Two small hydraulic cylinders drive a spraying robot's wrist, and this cap closes the blind end of each, at 70 bar. From the cylinder's axis and the cap's open end: the barrel's 31 mm end enters by 30 mm, with its O-ring 25 mm in; four M5 tie rods at ±14 mm both ways reach in 11 mm; an oil manifold lies against one side, 20 mm from the axis, with its port 35 mm in and 5.5 mm up and an M4 screw 45 mm in and 6.5 mm down. A flat bed lies 20 mm below and must locate the cap, with a 6 mm dowel 35 mm in under the axis and two M6 screws 43 mm in and 7 mm to either side, and trapped air must be let out on the side away from the manifold; the need is 48 a year.

With the bed and the manifold both 20 mm from the axis, a 40 mm square block fits both. It is 52 mm long and milled from 6061-T6, so every hole is square to a flat face.

Pressure on the 31 mm socket gives 755 mm² × 7 MPa = 5.3 kN, or 1.3 kN for each tie rod. Eleven millimetres of M5 thread hold that in aluminium. The threads pass only 1.8 mm from the socket, but they end about 17 mm in, well before the barrel's seal, so no oil under pressure lies beside them.

Behind the barrel the bore drops to 14 mm. That leaves metal below it for the bed's 6 mm dowel and two M6 threads. A 4.5 mm port leads to the manifold, with a recess for an O-ring. Opposite, a G1/8 hole with a plug meets the end of the bore for bleeding. It lies only 3 mm above the axis, so air higher up must be flushed out by stroking the cylinder.

CAD program (build123d, mm):

```python
"""Ram cap. X is the cylinder's axis, and the cap's open end lies at x = 108; the manifold is toward +Y, and the bed toward -Z."""

from build123d import *

SEAT = 0.02
LEAD = 0.5
THREADS = {
    "M3": (3, 0.5, 2.5, 3.4), "M4": (4, 0.7, 3.3, 4.5), "M5": (5, 0.8, 4.2, 5.5), "M6": (6, 1, 5, 6.6),
    "M8": (8, 1.25, 6.8, 9), "M10": (10, 1.5, 8.5, 11), "M12": (12, 1.75, 10.2, 13.5), "M20": (20, 2.5, 17.5, 22),
    "M10x0.75": (10, 0.75, 9.2, 10.5), "M14x1.5": (14, 1.5, 12.5, 15), "M16x1.5": (16, 1.5, 14.5, 17),
    "M18x1.5": (18, 1.5, 16.5, 19), "M32x1.5": (32, 1.5, 30.5, 33), "M80x2": (80, 2, 78, 81), "3/4-16": (19.05, 1.588, 17.5, 20),
    "G1/8": (9.73, 0.907, 8.8, 10), "G1/4": (13.16, 1.337, 11.8, 13.5), "G3/8": (16.66, 1.337, 15, 17), "G1/2": (20.96, 1.814, 19, 21.5),
}
BED_CAP_SCREWS = [(151, -7), (151, 7)]
BED_DOWELS = [(0, 0), (143, 0)]
RAM_BLOCK = 40
RAM_TIE = 14
RAM_END = 31
RAM_CAP_X = (108, 160)
RAM_BARREL_X = (-14, 138)
RAM_PORTS_X = (-17, 143)
RAM_SCREWS_X = (-29, 153)
RAM_PORT_Z = 5.5
RAM_SCREW_Z = -6.5
BLEED_PORT = (146, 3)
UP, DOWN, RIGHT, LEFT, FORE, AFT = (0, 0, 1), (0, 0, -1), (1, 0, 0), (-1, 0, 0), (0, 1, 0), (0, -1, 0)
SIDES = (-1, 1)
BELOW = (Align.CENTER, Align.CENTER, Align.MAX)


def facing(at, way, across=None):
    """A place whose z points out of the work along way."""
    return Location(Plane(origin=at, z_dir=way, x_dir=across or (UP if abs(way[0]) > 0.9 else RIGHT)))


def spots(way, level, points):
    """Places on the face at level that looks along way; points are the two other coordinates."""
    axis = [abs(v) for v in way].index(1)
    return [facing((*p[:axis], level, *p[axis:]), way) for p in points]


def grid(a, b, about=(0, 0)):
    return [(about[0] + i * a / 2, about[1] + j * b / 2) for i in SIDES for j in SIDES]


def block(xs, ys, zs, mode=Mode.ADD):
    with Locations((sum(xs) / 2, sum(ys) / 2, sum(zs) / 2)):
        Box(abs(xs[1] - xs[0]), abs(ys[1] - ys[0]), abs(zs[1] - zs[0]), mode=mode)


def drill(places, d, depth, point=False):
    with Locations(*places):
        Cylinder(d / 2, depth, align=BELOW, mode=Mode.SUBTRACT)
    if point:
        with Locations(*[place * Pos(0, 0, -depth) for place in places]):
            Cone(0, d / 2, 0.3 * d, align=BELOW, mode=Mode.SUBTRACT)


def lead_in(places, d, size=LEAD):
    with Locations(*places):
        Cone(d / 2, d / 2 + size, size, align=BELOW, mode=Mode.SUBTRACT)


def ream(places, d, depth, point=False):
    """A hole that fits; a blind one is drilled a little deeper."""
    drill(places, d, depth)
    if point:
        drill(places, round(d - 0.2, 1), depth + 0.5, point=True)


def bore(places, d, depth):
    ream(places, d, depth)
    lead_in(places, d)


def tap(places, size, depth, through=False):
    d, pitch, core, _ = THREADS[size]
    drill(places, d, depth)
    if not through:
        drill(places, core, depth + 2 * pitch, point=True)


RAM_TIES = grid(2 * RAM_TIE, 2 * RAM_TIE)


def ram_block(xs, port_x, screw_x):
    """An end block of a wrist cylinder, along X, with its port and screw toward the manifold."""
    half = RAM_BLOCK / 2
    block(xs, (-half, half), (-half, half))
    port = spots(FORE, half, [(port_x, RAM_PORT_Z)])
    drill(port, 4.5, half - 2, point=True)
    drill(port, 9, 1.2)  # O-ring 6 x 1.5
    tap(spots(FORE, half, [(screw_x, RAM_SCREW_Z)]), "M4", 8)


with BuildPart() as cap:
    ram_block(RAM_CAP_X, RAM_PORTS_X[1], RAM_SCREWS_X[1])
    mouth = spots(LEFT, RAM_CAP_X[0], [(0, 0)])
    bore(mouth, RAM_END, RAM_BARREL_X[1] - RAM_CAP_X[0])
    drill(mouth, 14, RAM_PORTS_X[1] - RAM_CAP_X[0] + 1, point=True)
    bleed = spots(AFT, -RAM_BLOCK / 2, [BLEED_PORT])
    tap(bleed, "G1/8", 8)
    drill(bleed, 4.5, RAM_BLOCK / 2, point=True)
    tap(spots(LEFT, RAM_CAP_X[0], RAM_TIES), "M5", 14)
    tap(spots(DOWN, -RAM_BLOCK / 2, BED_CAP_SCREWS), "M6", 9)
    ream(spots(DOWN, -RAM_BLOCK / 2, BED_DOWELS[1:]), 6 - SEAT, 7, point=True)

result = cap.part
```
